A 2 mm hardened pin carries the second gear of a servo. Its lower end is pressed into the gear deck; its upper end needs a firm seat in the moulded nylon cover, and that seat is this part.

Call the gear's upper face z = 0. The pin ends at z = 2.0. The gear needs 0.3 mm of free lift, and this part is what limits it. The cover offers a round boss, 6.4 mm across, from z = 0.5 upward, and its hole may go no deeper than z = 3.

At stall the pin's end pushes sideways with up to about 140 N, in either direction. The pin doesn't turn in the seat. The cover is lowered over all axles at once, so the pin has to find its way in blind. Grease and warmth up to 80 °C are normal. One per servo, 60,000 a year.

Straight in the nylon, 140 N on the 1.5 mm of a 2 mm pin that lies in the boss would press with 47 MPa or more, time after time, and the hole would grow. A brass bush of 4 mm outside diameter spreads the same force over 1.8 mm of its length, between the lead-in of the cover's hole and the bush's upper chamfer, at about 19 MPa, and leaves 1.2 mm of boss wall round it.

It is turned from C360 bar, knurled outside so that it bites when pressed in, and reamed to 2.01 mm, which holds the pin with almost no play. The length is 2.4 mm, from z = 0.3 to 2.7. It stands 0.2 mm proud of the boss, so the gear touches brass and not plastic when it lifts.

Both mouths are countersunk to 2.4 mm, which guides the pin in as the cover comes down. The outer edges are chamfered 0.2 mm to start the press. Both ends are alike, so it can't go in the wrong way round.

The part in CadQuery (millimetres):

```python
"""Pin bush. Here z = 0 is its lower face, which lies 0.3 above the gear's upper face."""

import cadquery as cq

PIN_D = 2
BORE_EDGE = 0.2
PIN_BUSH_D = 4
BUSH_L = 2.4
BUSH_PLAY = 0.01
BUSH_EDGE = 0.2

d = PIN_BUSH_D
axle_d = PIN_D

result = (
    cq.Workplane("XY")
    .circle(d / 2)
    .extrude(BUSH_L)  # the knurl that bites into the plastic is drawn plain
    .edges("%CIRCLE")
    .chamfer(BUSH_EDGE)
    .faces(">Z")
    .workplane()
    .hole(axle_d + BUSH_PLAY)
    # a countersink of diameter axle_d + 2 * BORE_EDGE in each face
    .edges(cq.selectors.RadiusNthSelector(0))
    .chamfer(BORE_EDGE - BUSH_PLAY / 2)
)
```
